Insulate the outside of the end turns from the bare aluminium round them, at both ends of a servo motor's stator: 6,000 pieces a year.

From the shaft axis, the copper reaches radius 35.2. Insulating barriers between the coils stand out to radius 36.5 and are 14 mm long along the shaft, 2 mm past the copper on each side. The cast housings narrow to radius 37.2 at the tightest place, and they slide over the finished winding during assembly, so nothing may catch. The winding carries 320 V, may reach 155 °C, and is laced and varnished with this piece in place.

Only 0.7 mm lies between the barriers' tips and the tightest housing. A moulded ring would be hard to fill that thin, and it would need a tool. A strip of film does the job.

The strip is polyester, 0.25 mm thick, faced with aramid paper for the heat. It is cut on a steel-rule die and rolled hot into a ring with a lapped seam.

The ring is 73 mm inside, so it lies on the barriers' tips and stays 1.3 mm off the copper. Outside it measures 73.5 mm and leaves 0.45 mm to the housing; at the lap 0.2 mm remains. So it clears the housings as they slide on.

It is as tall as the barriers, 14 mm, and so stands 2 mm past the copper at both edges.

The part in FreeCAD (millimetres):

```python
"""End turn sleeve. It lies round the barriers' tips, and insulates the end turns from the housings."""

import FreeCAD as App
import Part
from FreeCAD import Vector

FILM_T = 0.25
TURN_START = 4.5
TURN_END = 14.5
BARRIER_OUT = 36.5
BARRIER_PROUD = 2


def ring(inner, outer, z0, z1):
    base = Vector(0, 0, z0)
    return Part.makeCylinder(outer, z1 - z0, base).cut(Part.makeCylinder(inner, z1 - z0, base))


BARRIER_H = TURN_END - TURN_START + 2 * BARRIER_PROUD

result = ring(BARRIER_OUT, BARRIER_OUT + FILM_T, -BARRIER_H / 2, BARRIER_H / 2)  # its lapped seam is left out

Part.show(result)
```
